- In a fused switch, a spring throws this plate over, and the plate swings the crossbar that carries the blades.
- Datum: the plate's own axis, which is also the blades'. Angles run forward from upright, at OFF.
- It turns 98° backward to ON on a 6 mm journal 2.48 mm long.
- Drive pin, 5 mm shank: radius 42 mm, 183°.
- Stud for the spring's rod, 5 mm shank: radius 28 mm, 211°. Dead centre comes 67° from OFF.
- Crossbar end, 10 × 10 mm: radius 19 mm, at 60°. It swings only 60°, to upright.
- On opening, the plate must pass dead centre before it strikes the crossbar. If the spring breaks, it must still drive the crossbar both ways.
- The pan lies 45 mm behind the axis.
- Loads: spring 190 N; with stuck contacts 161 N at the drive pin and 365 N at the crossbar.
- Greased, indoors, 10,000 operations; 2,000 a year.

The plate turns 98° and the crossbar 60°, so 38° must be lost between them. A curved window does that: the crossbar's end stands in it with 38° of free travel. On opening, the plate therefore strikes the bar 60° from OFF, which is 7° past dead centre, with the spring already driving. The window's two ends push the bar both ways, so a broken spring does not leave the blades behind.

I cut the plate flat by laser from 2.28 mm S235 and zinc plate it. Mild steel is enough: the crossbar's 365 N bears on 10 × 2.28 mm, or 16 MPa. The 2.28 mm also leaves 0.2 mm of play on the journal, whose hole is 6.2 mm.

The body is a disc of 34 mm radius. The window reaches out to 26.5 mm, so a rim of 7.5 mm closes it, and the disc clears the pan by 11 mm. A lobe 14 mm wide carries the drive pin out to its 42 mm. The pin and the rod's stud are upset in 5.2 mm holes.

The model, in FreeCAD:

```python
"""Actuating plate."""

import FreeCAD as App
import Part
from FreeCAD import Vector
from math import cos, radians, sin, sqrt


def swing(radius, angle):
    """The point that has swung forward from upright about the blades' axis."""
    return Vector(0, -radius * sin(radians(angle)), radius * cos(radians(angle)))


PLATE = 2.28
PLAY = 0.2
SHANK = 5
JOURNAL_D = 6
BLADE_SWING = 60
CROSSBAR_RADIUS = 19
CROSSBAR = 10
CAM_SWING, DEAD_CENTRE = 98, 67  # the contacts meet and part 19 degrees past dead centre
LOST_MOTION = CAM_SWING - BLADE_SWING  # on opening, the plate has run 7 degrees past dead centre when it strikes the crossbar
CAM_RADIUS, CAM_START = 42, 183
CAM_PINS = [swing(CAM_RADIUS, CAM_START - turn) for turn in (0, CAM_SWING)]  # at OFF and at ON
SEAT_ANGLE = 144
CRANK_RADIUS = 28
CRANK = swing(CRANK_RADIUS, SEAT_ANGLE + DEAD_CENTRE)
X = Vector(1, 0, 0)


def prism(curves):
    """The closed outline, drawn at x = 0, as thick as the plate."""
    wire = Part.Wire([curve.toShape() for curve in curves])
    return Part.Face(wire).extrude(X * PLATE)


def arm(end, width):
    """An arm from the axis to a round end."""
    along = Vector(end).normalize() * (width / 2)
    side = along.cross(X)
    return prism([
        Part.LineSegment(-side, end - side),
        Part.Arc(end - side, end + along, end + side),
        Part.LineSegment(end + side, side),
        Part.LineSegment(side, -side),
    ])


def hole(point, d):
    return Part.makeCylinder(d / 2, PLATE, point, X)


def crossbar_window(start, end):
    """The room that the crossbar's end sweeps between two angles."""
    half = CROSSBAR / 2 + 0.05
    inner, outer = CROSSBAR_RADIUS - 6.5, CROSSBAR_RADIUS + 7.5
    a, b = swing(half, start - 90), swing(half, end + 90)
    near, far = sqrt(inner**2 - half**2), sqrt(outer**2 - half**2)
    a_near, a_far = a + swing(near, start), a + swing(far, start)
    b_near, b_far = b + swing(near, end), b + swing(far, end)
    middle = (start + end) / 2
    window = prism([
        Part.LineSegment(a_near, a_far),
        Part.Arc(a_far, swing(outer, middle), b_far),
        Part.LineSegment(b_far, b_near),
        Part.Arc(b_near, swing(inner, middle), a_near),
    ])
    corners = [e for e in window.Edges if e.BoundBox.XLength > PLATE / 2]
    return window.makeFillet(1.2, corners)


disc = Part.makeCylinder(34, PLATE, Vector(0, 0, 0), X)
disc.rotate(Vector(0, 0, 0), X, 180)  # puts the seam inside the cam pin's arm
plate = disc.multiFuse([arm(end, 14) for end in (CAM_PINS[0], CRANK)]).removeSplitter()

for point in (CAM_PINS[0], CRANK):
    plate = plate.cut(hole(point, SHANK + PLAY))
plate = plate.cut(hole(Vector(0, 0, 0), JOURNAL_D + PLAY))
plate = plate.cut(crossbar_window(BLADE_SWING - 0.2, BLADE_SWING + LOST_MOTION + 0.2))

result = plate
Part.show(result)
```
